Between the front and rear legs of a drone run two parallel 6 mm square bars, 80.2 mm apart on each side. This panel screws onto them and keeps that frame square when a foot catches with 35 N fore and aft. Datum: the middle of the four M3 threads, which lie 182 mm apart along the bars and 80.2 mm across. The legs' inner faces limit the length to 211 mm. On one side of the aircraft the panel also carries a small battery, 72 × 35 × 18 mm and 70 g, with its long side across the bars and its centre 38 mm from the datum along them. A 10 mm hook-and-loop strap holds it, so that it comes off by hand. Keep the weight down; the piece sits in the open. Two per aircraft, 200 a year.

A thin sheet is stiff in its own plane, which is how it keeps the bars square. I use 1.5 mm phenolic laminate, routed, with a 3.4 mm hole for each screw. The panel measures 88 × 194 mm, which leaves 8.5 mm free to the leg at each end.

Three windows of 64 × 24 mm save weight and leave 12 mm rims along the bars. They sit at the middle and near both ends, so two solid bands remain between them. The battery lies on one of these bands, its centre 38 mm from the middle.

Strap slots of 14 × 3.4 mm stand 38.4 mm apart on each band, their inner edges level with the battery's sides, so the strap pulls straight down. Only one band is ever used. With slots in both, the same panel fits either side and either way round.

The model, in FreeCAD:

```python
"""Side panel."""

import math
import FreeCAD as App
import Part
from FreeCAD import Vector

PANEL_T = 1.5
CLEAR = {2: 2.2, 2.5: 2.7, 3: 3.4, 4: 4.5}  # clearance holes
TIE_SLOT = (6, 3.4)
PANEL_BARS = [(152, 247), (183, 173)]
BAR_HOLES = 182
PANEL_SPAN = math.dist(*PANEL_BARS)
PANEL_L, PANEL_W = BAR_HOLES + 12, 88
VIDEO_PACK, VIDEO_PACK_Y = (72, 35, 18), -38
VIDEO_STRAP_W = 10


def rounded_plate(width, length, radius, y=0):
    plate = Part.makeBox(width, length, PANEL_T, Vector(-width / 2, y - length / 2, 0))
    corners = [e for e in plate.Edges if e.BoundBox.ZLength > PANEL_T / 2]
    return plate.makeFillet(radius, corners)


def slot(length, width, y):
    r = width / 2
    x = length / 2 - r
    wire = Part.Wire([
        Part.LineSegment(Vector(-x, y - r, 0), Vector(x, y - r, 0)).toShape(),
        Part.Arc(Vector(x, y - r, 0), Vector(x + r, y, 0), Vector(x, y + r, 0)).toShape(),
        Part.LineSegment(Vector(x, y + r, 0), Vector(-x, y + r, 0)).toShape(),
        Part.Arc(Vector(-x, y + r, 0), Vector(-x - r, y, 0), Vector(-x, y - r, 0)).toShape(),
    ])
    return Part.Face(wire).extrude(Vector(0, 0, PANEL_T))


panel = rounded_plate(PANEL_W, PANEL_L, 4)

cuts = []
for x in (-PANEL_SPAN / 2, PANEL_SPAN / 2):
    for y in (-BAR_HOLES / 2, BAR_HOLES / 2):
        cuts.append(Part.makeCylinder(CLEAR[3] / 2, PANEL_T, Vector(x, y, 0)))
for pack_y in (VIDEO_PACK_Y, -VIDEO_PACK_Y):
    for side in (-1, 1):
        y = pack_y + side * (VIDEO_PACK[1] + TIE_SLOT[1]) / 2
        cuts.append(slot(VIDEO_STRAP_W + 4, TIE_SLOT[1], y))
for y in (-75, 0, 75):
    cuts.append(rounded_plate(64, 24, 6, y))

result = panel.cut(cuts)
Part.show(result)
```
